Under a drone's belly, one fitting must hold the exchangeable payload and let in the fuselage's cooling air. Lengths y from the nose, heights z from the floor, x from the centre.
- It fills an opening in the 1.5 mm fuselage skin, y 556 to 734, up to z 222 on both sides, flush outside and bonded.
- The payload's plate, 92 × 166 × 2 mm and centred at y 646, seats with its top at z 206. Its four M3 screws are at x ±34, y 572 and 720, and are driven from below.
- A 78 mm square mount on that plate, centred at y 640, reaches up into the fuselage.
- A floating 12-way socket, 30 × 11 × 9 mm, meets the payload's plug at y 703.
- Payload 8 kg at 3.8 g: 298 N downward.
- Rain comes in with the air and must drain. The frames at y 546 and 745 have notches at x ±13, through which water reaches drain holes in the skin at y 420 and 752.
- 120 a year.

Recess, air ducts, connector pocket and a curved outer skin in one piece would need a costly mould with slides. At 120 a year it is sintered in PA12, then filled and painted.

The recess is 94 × 168 mm, 1 mm clear of the plate all round, with 1.4 mm sides and a 3 mm ceiling that takes the load. An 84 mm square opening passes the 78 mm mount with 3 mm to spare on each side. The screws enter threaded inserts melted into 10 mm bosses. Each carries 298 / 4 = 75 N straight out of the plastic, so pull-out has to be tested.

The socket is bonded into a pocket as deep as itself, and its contacts float. Its face stays 0.6 mm clear of the plug's, so that the plate seats first. Two scoops beside the recess take in air. A 1.3 mm lap runs under the skin's edge for the glue, and two 4 mm holes ahead of the scoops let water out. They lie about 10 mm above the lowest skin in front of the recess, so what runs past them has to leave through the notches under the frames.

The part in build123d (millimetres):

```python
"""Payload bay."""

import math
from bisect import bisect
from collections import namedtuple
from functools import cache
from build123d import *

Y = Vector(0, 1, 0)
Z = Vector(0, 0, 1)
CUT = Mode.SUBTRACT
BOND = 0.15  # glue line
ROUND = 0.552  # fullness of a quarter circle
HULL = [(0, 5, 226, 236, 231), (20, 16, 214, 247, 231), (60, 35, 203, 270, 235), (130, 60, 194, 305, 246), (230, 83, 189, 344, 262), (340, 95, 187, 372, 274),
        (460, 99, 187, 388, 282), (600, 99, 189, 395, 287), (750, 95, 194, 394, 291), (900, 83, 208, 386, 297), (1050, 66, 232, 376, 305), (1200, 52, 256, 371, 314),
        (1400, 41, 283, 370, 327), (1600, 35, 303, 373, 338), (1670, 33.5, 306.5, 373.5, 340), (1715, 32, 308, 372, 340)]
HULL_FULL = (0.58, 0.64)  # above and below the widest line
HULL_STATIONS = (0, 20, 60, 95, 130, 180, 230, 285, 340, 400, 460, 530, 600, 675, 750, 825, 900, 975, 1050, 1125, 1200, 1300, 1400, 1500, 1600, 1670, 1715)
SHELL_WALL = 1.47
LAP = 8
LAP_WALL = 1.3
SEAM = 8  # printed strips lap the shells' seam by this much a side
FRAME = 3
FRAME_YS = {"Nose frame": 244, "Main frame": 745, "Tail frame": 1340}
Notch = namedtuple("Notch", "y0 y1 z slope way lap", defaults=[4])
KEEL = Notch(298, 358, 200, 0, -1)
BELLY = Notch(556, 734, 222, 0, -1)
ANTENNA_PORT, LEG_PORT, COOLER_PORT, NOTCH_R = Notch(901, 935, 217, 8, -1), Notch(1098, 1158, 253, 9, -1), Notch(1199, 1315, 271, 8, -1), 10.5
SCOOP = [(588, 12, 193, 209, 65), (620, 13, 192, 212, 65), (660, 11, 197, 215, 64), (705, 6, 210, 218, 62)]  # y, half width, bottom, top, x
BAY_Y, BAY_SIZE, BAY_Z, BAY_OPENING = 646, (92, 166), 206, 84  # the payload recess in the belly
BAY_SCREWS, PAYLOAD_PLUG, PAYLOAD_PLUG_Y = (34, 74), (30, 11, 9), 703  # the screws stand clear of the payload's camera ball
DRAIN_D = 4
BAY_DRAIN_AT = (52, 574)
TRAY_BEAMS = (546, 800, 983)
FLOAT = 0.6
LEG_SPINE_Y = 1046
BALL_AT = (0, 640, 124)


def at(point, axis=Z):
    """A place whose z points along axis."""
    return Location(Plane(point, z_dir=axis))


def flip(place):
    """The same place on the right side."""
    p, over = Plane(place), lambda v: Vector(-v.X, v.Y, v.Z)
    return Location(Plane(over(p.origin), x_dir=-over(p.x_dir), z_dir=over(p.z_dir)))


def both(*places):
    return [*places, *map(flip, places)]


def within(frames, places):
    return [frame * place for frame in frames for place in places]


def corners(x, y, z=0, axis=Z):
    return [at((i * x, j * y, z), axis) for j in (-1, 1) for i in (-1, 1)]


def peg(d, z0, z1):
    return Solid.make_cylinder(d / 2, z1 - z0, Plane((0, 0, z0)))


def brick(x0, x1, y0, y1, z0, z1):
    return Solid.make_box(x1 - x0, y1 - y0, z1 - z0, Plane((x0, y0, z0)))


def tablet(x0, x1, y0, y1, z0, z1, r, front_r=None):
    """A block with rounded upright corners."""
    face = Face(Wire.make_polygon([(x0, y0, z0), (x1, y0, z0), (x1, y1, z0), (x0, y1, z0)]))
    for y, radius in ((y0, front_r or r), (y1, r)):
        face = face.fillet_2d(radius, [v for v in face.vertices() if abs(v.Y - y) < 1e-6])
    return Solid.extrude(face, (0, 0, z1 - z0))


def bore(places, d, z0, z1):
    """Holes from z0 to z1 along each place's z. In a room they leave bosses."""
    add([place * peg(d, z0, z1) for place in places], mode=CUT)


def oval(y, half, z0, z1, mid, full=(ROUND, ROUND), x=0):
    """A section across y, of four cubic quarters."""
    return Wire([Edge.make_bezier((x + s * half, y, mid), (x + s * half, y, mid + k * (z - mid)), (x + s * k * half, y, z), (x, y, z))
                 for z, k in zip((z1, z0), full) for s in (1, -1)])


def girth(y):
    """Half width, belly, crown and widest line at y, on curves that never overshoot the rows."""
    k = min(max(bisect([row[0] for row in HULL], y) - 1, 0), len(HULL) - 2)
    rate = lambda i: [(v - u) / (HULL[i + 1][0] - HULL[i][0]) for u, v in zip(HULL[i], HULL[i + 1])]
    slope = lambda i: [2 * p * q / (p + q) if p * q > 0 else 0 for p, q in zip(rate(max(i - 1, 0)), rate(min(i, len(HULL) - 2)))]
    h = HULL[k + 1][0] - HULL[k][0]
    t = (y - HULL[k][0]) / h
    return [(1 + 2 * t) * (1 - t) ** 2 * a + t * (1 - t) ** 2 * h * p + t * t * (3 - 2 * t) * b + t * t * (t - 1) * h * q
            for a, b, p, q in zip(HULL[k], HULL[k + 1], slope(k), slope(k + 1))][1:]


def hull_section(y, inset=0, thickness=0):
    """With a thickness, the section that fits over all of it."""
    half, belly, crown, mid = girth(y)
    slopes = [abs(b - a) for a, b in zip(girth(y - 0.5), girth(y + 0.5))]
    d = [inset * math.hypot(1, slope) + slope * thickness / 2 for slope in slopes]
    share = min(1, y / 230, max(0, (1600 - y) / 600))  # round at the nose and at the tail
    return oval(y, half - d[0], belly + d[1], crown - d[2], mid, [ROUND + (k - ROUND) * share for k in HULL_FULL])


@cache
def hull(inset=0):
    return Solid.make_loft([hull_section(y, inset) for y in HULL_STATIONS])


def notch_frame(notch):
    return Pos(0, (notch.y0 + notch.y1) / 2, notch.z) * Rot(notch.slope, 0, 0) * Rot(0, 0 if notch.way > 0 else 180, 0)


def opening(notch, grow=0):
    """What a notch takes out; grown by LAP, it reaches as far as the laps do."""
    half = (notch.y1 - notch.y0) / 2 + grow
    return notch_frame(notch) * ALONG_X * tablet(-120, grow * notch.lap / LAP if grow > 0 else grow, -half, half, -150, 150, NOTCH_R + min(grow, 0))


ALONG_X = Rot(0, 90, 0)
PAYLOAD_CONNECTOR = Location(Plane((0, PAYLOAD_PLUG_Y, BAY_Z + PAYLOAD_PLUG[2]), x_dir=Y, z_dir=-Z))
BAY_SEATS = within([Pos(0, BAY_Y, 0)], corners(*BAY_SCREWS, BAY_Z, -Z))
LINER = SHELL_WALL + BOND  # what is bonded inside the shells lies this far under the skin
FRAME_ROOM = FRAME / 2 + BOND
BELLY_STRIPS = {KEEL: (FRAME_YS["Nose frame"] + FRAME_ROOM, TRAY_BEAMS[0] - FRAME_ROOM), ANTENNA_PORT: (TRAY_BEAMS[1] + FRAME_ROOM, TRAY_BEAMS[2] - FRAME_ROOM),
                LEG_PORT: (LEG_SPINE_Y, COOLER_PORT.y0 - LAP + 1), COOLER_PORT: (COOLER_PORT.y1, FRAME_YS["Tail frame"] - FRAME_ROOM)}


def along_seam(y0, y1, way=0, grow=0):
    """Bounds a strip under the seam: on the crown (way 1), on the belly (-1) or on both."""
    mid = girth((y0 + y1) / 2)[3]
    return brick(-SEAM - grow, SEAM + grow, y0 - grow, y1 + grow, mid if way > 0 else 100, mid if way < 0 else 500)


def lap_bounds(notch, grow=0):
    bounds = opening(notch, LAP + grow)
    return bounds + along_seam(*BELLY_STRIPS[notch], -1, grow) if notch in BELLY_STRIPS else bounds


def patch(notch):
    """The skin that fills a notch, and its lap. Only at the notches in BELLY_STRIPS does the lap run on along the seam."""
    return [hull() & opening(notch, -BOND), hull(LINER) & lap_bounds(notch)]


def patch_room(notch, wall=LAP_WALL):
    return hull(LINER + wall) & lap_bounds(notch, 4)


def scoops(inset=0):
    rows = [(y - inset * (y == SCOOP[0][0]), half - inset, z0 + inset, z1 - inset, (z0 + z1) / 2, (0.6, 0.6), x) for y, half, z0, z1, x in SCOOP]
    left = Solid.make_loft([oval(*row) for row in rows])
    return [left, left.mirror(Plane.YZ)]


def bay_outline(grow, z0, z1):
    w, l = BAY_SIZE[0] / 2 + grow, BAY_SIZE[1] / 2 + grow
    return tablet(-w, w, BAY_Y - l, BAY_Y + l, z0, z1, 12 + grow)


half, (w, h, depth) = BAY_OPENING / 2, PAYLOAD_PLUG
round_plug = lambda grow, z0, z1: PAYLOAD_CONNECTOR * tablet(-h / 2 - grow, h / 2 + grow, -w / 2 - grow, w / 2 + grow, z0, z1, 3 + grow)
with BuildPart() as room:
    add(patch_room(BELLY))
    add([bay_outline(2.4, 0, BAY_Z + 3), round_plug(2.4, -depth - FLOAT - 1.5, depth)], mode=CUT)
    bore(BAY_SEATS, 10, -8, 0)
with BuildPart() as bay:
    add(patch(BELLY))
    add(scoops())
    add(room.part, mode=CUT)
    add(scoops(1.2), mode=CUT)
    add([bay_outline(1, 0, BAY_Z), Pos(0, BALL_AT[1], 0) * tablet(-half, half, -half, half, BAY_Z - 1, BAY_Z + 4, 8)], mode=CUT)
    add([round_plug(1, -FLOAT, depth + 1), round_plug(0.1, -depth - FLOAT, 0), round_plug(-1.5, -2 * depth, 0)], mode=CUT)
    add(brick(-8, 8, BALL_AT[1], PAYLOAD_PLUG_Y, BAY_Z - 1, BAY_Z + depth), mode=CUT)  # way for the plug's leads
    bore(BAY_SEATS, 4, -7, 1)
    bore(both(Pos(*BAY_DRAIN_AT, 0)), DRAIN_D, 180, BAY_Z - 3)

result = bay.part
```
